This is the vessel of a table teapot: it holds at least 0.75 litre of boiling water, strains the tea into the spout and carries every fitting, within 360 g, and 1,000 are needed a year. Heights are from the table: a mouth ring with a 77.8 mm spigot sits in the neck on a level face at 67.7 mm; a foot ring of 77.4 mm bore must centre itself on the underside, which stays at least 3 mm up; and a 10.5 mm high band of 147.6 mm bore starts at 33.3 mm. The spout's root encloses the wall from 19 to 57 mm up, 19 mm wide inside at 33 mm and rounded off at its foot; leaf pieces of 3 mm must stay back, the outlet beyond is under 70 mm², and the handle's joints, on the shoulder and under the belt, bring level forces of up to 80 and 46 N.

Capacity, a tight wall and low mass come first, so the body is one shell spun from 0.8 mm nickel silver, with no seam below the tea. It weighs about 459 cm² × 0.08 cm × 8.7 = 320 g and holds 0.86 litre. At 147.5 mm across it must leave its mandrel through a 78 mm neck, so the mandrel is split.

The flat bottom, 72 mm across, gives the tailstock a face to press on. The step round it centres the foot ring. An upright stretch carries the band with 0.05 mm for solder, and the bowl and shoulder are large arcs of 19.5 to 80 mm radius that spin easily.

The strainer is 27 holes of 2.5 mm, drilled in a jig: 133 mm², about twice the outlet. The rows start with one hole and widen to four, as the spout's root does. The lowest hole sits just above the root's floor, so the spout drains.

The model, in CadQuery:

```python
"""Body."""

from math import copysign, cos, radians, sin
import cadquery as cq

WALL = 0.8  # sheet of body and spout
BOTTOM_Z = 4
BELT = 10.5  # the upright stretch under the band
REGISTER = [36, (3, 60), (2.5, -47)]  # the bottom and its step, which centres the foot ring
BOWL = [*REGISTER, (80, 19), (19.5, 58)]
SHOULDER = [(22.5, 62), (34, 28)]
NECK_R = 39  # under the mouth ring
STRAINER_D, STRAINER_PITCH = 2.5, 4
STRAINER_ROWS = [1, 2, 3, 4, 3, 4, 3, 4, 3]  # holes in each row, from below
STRAINER_START = 74  # along the wall from the axis


def way(angle):
    return cq.Vector(cos(radians(angle)), sin(radians(angle)))


def curve(start, heading, steps, inset=0):
    """Tangent lines and arcs from start, moved to the left by inset."""
    at = cq.Vector(start) + way(heading + 90) * inset
    line = cq.Workplane("XZ").moveTo(at.x, at.y)
    for step in steps:
        if isinstance(step, tuple):
            radius, turn = step
            side = copysign(1, turn)
            radius -= inset * side
            center = at + way(heading + 90 * side) * radius
            middle = center + way(heading - 90 * side + turn / 2) * radius
            at = center + way(heading - 90 * side + turn) * radius
            line = line.threePointArc((middle.x, middle.y), (at.x, at.y))
            heading += turn
        else:
            line = line.polarLine(step, heading)
            at = at + way(heading) * step
    return line


BODY_TOP = curve((0, BOTTOM_Z), 0, [*BOWL, BELT, *SHOULDER]).val().endPoint()


def body_line(inset=0):
    """From the axis at the bottom to the axis at the top."""
    return curve((0, BOTTOM_Z), 0, [*BOWL, BELT, *SHOULDER, BODY_TOP.x], inset)


def spun(line):
    return line.close().revolve(360, (0, 0), (0, 1)).rotate((0, 0, 0), (0, 0, 1), 90)


neck = (
    cq.Workplane("XY", origin=(0, 0, BODY_TOP.z))
    .circle(NECK_R)
    .extrude(2 * WALL, both=True)
)
body = spun(body_line()).cut(neck).cut(spun(body_line(WALL)))

# strainer holes, square to the wall
wall = body_line().wire().val()
for row, count in enumerate(STRAINER_ROWS):
    share = (STRAINER_START + row * STRAINER_PITCH * sin(radians(60))) / wall.Length()
    at, along = wall.positionAt(share), wall.tangentAt(share)
    hole = (
        cq.Workplane(cq.Plane(at.toTuple(), (0, 1, 0), (along.z, 0, -along.x)))
        .circle(STRAINER_D / 2)
        .extrude(2 * WALL, both=True)
    )
    for k in range(count):
        turn = (k - (count - 1) / 2) * STRAINER_PITCH / (at.x * radians(1))
        body = body.cut(hole.rotate((0, 0, 0), (0, 0, 1), turn))

result = body
```
